Between a centrifuge's motor and the floor of its wet, cooled bowl there is a wide ring-shaped gap. The motor sways a few millimetres on soft mounts; the gap must stay watertight all the same.

Requirements, from the motor's axis and the bowl's floor (z = 0):
- Motor neck: 50 mm diameter, up to z 16.
- Bowl collar: 182 mm outside diameter, 9 mm high, its upper edge rounded by 3.5 mm and its foot by 2.5 mm.
- Both joints are tightened with 4 mm wide band clamps.
- Insulation below reaches z 8.
- Above, the rotor turns at 14,000 rpm. Its hub, 36 mm across, begins at z 18, and its rim at z 20.
- It must not hold the motor back, and must come off for service.
- -11 to 40 °C, water, wiping with 70% ethanol.
- 2,000 a year.

The gap asks for a soft diaphragm with a sleeve at each edge. EPDM withstands water and ethanol and stays flexible in the cold. Compression moulding suits such a wide, thin shape, and an even 2 mm wall lets it cure evenly.

The membrane spans some 60 mm from neck to collar, so a few millimetres of sway stretch it by only about 5%; how far that holds the motor back is to be tested. It lies about 9 mm above the floor, 1 mm clear of the insulation and 9 mm below the rotor's rim. It falls 0.5 mm toward the outside, but that is only 0.4°, too little to make drips run off. What stays on it is kept from the neck by the inner sleeve, which stands 4.5 mm above it, and is wiped up.

Both sleeves are 0.3 mm a side smaller than their seats. This stretches the inner one by 1.2%, so it holds by itself until its clamp is on. The outer one is stretched by only 0.3%, and rubber mouldings this wide vary by about 1 mm in diameter, so it may sit loose until it is clamped. Before the mould is made, its bore should be reduced to 180 mm, 1 mm a side smaller than the collar. The inner one stands up to the neck's top. The outer one hangs 7.5 mm down the collar and ends 1.5 mm above the floor, where the round at the collar's foot presses it out by 0.2 mm; soft rubber takes that. Both leave room for a 4 mm band.

The model, in build123d:

```python
"""Motor boot. A diaphragm, clamped to the motor's neck and to the bowl's collar. Here the bowl's floor is at z = 120, not 0."""

from build123d import *

BOWL_FLOOR = 120
COLLAR_R = 91
COLLAR_TOP = 129
NECK_D = 50
NECK_TOP = 136


def outline(*corners):
    """A face through corners (u, v) or (u, v, radius)."""
    with BuildSketch() as s:
        Polygon(*[c[:2] for c in corners], align=None)
        for u, v, r in (c for c in corners if len(c) == 3):
            fillet(s.vertices().sort_by_distance((u, v, 0))[0], r)
    return s.sketch


def turned(*corners):
    """A body of revolution about Z from corners (r, z) or (r, z, radius)."""
    with BuildPart() as p:
        with BuildSketch(Plane.XZ):
            add(outline(*corners))
        revolve(axis=Axis.Z)
    return p.part


BOOT_NECK, BOOT_SKIRT, BOOT_T = NECK_D / 2 - 0.3, COLLAR_R - 0.3, 2
BOOT_INSIDE = [(BOOT_NECK, NECK_TOP), (BOOT_NECK, COLLAR_TOP + 0.5), (BOOT_SKIRT, COLLAR_TOP, 3.5), (BOOT_SKIRT, BOWL_FLOOR + 1.5)]

neck, skirt = BOOT_NECK + BOOT_T, BOOT_SKIRT + BOOT_T

result = turned(*BOOT_INSIDE, (skirt, BOWL_FLOOR + 1.5), (skirt, COLLAR_TOP + BOOT_T, 5), (neck, COLLAR_TOP + BOOT_T + 0.5), (neck, NECK_TOP))
```
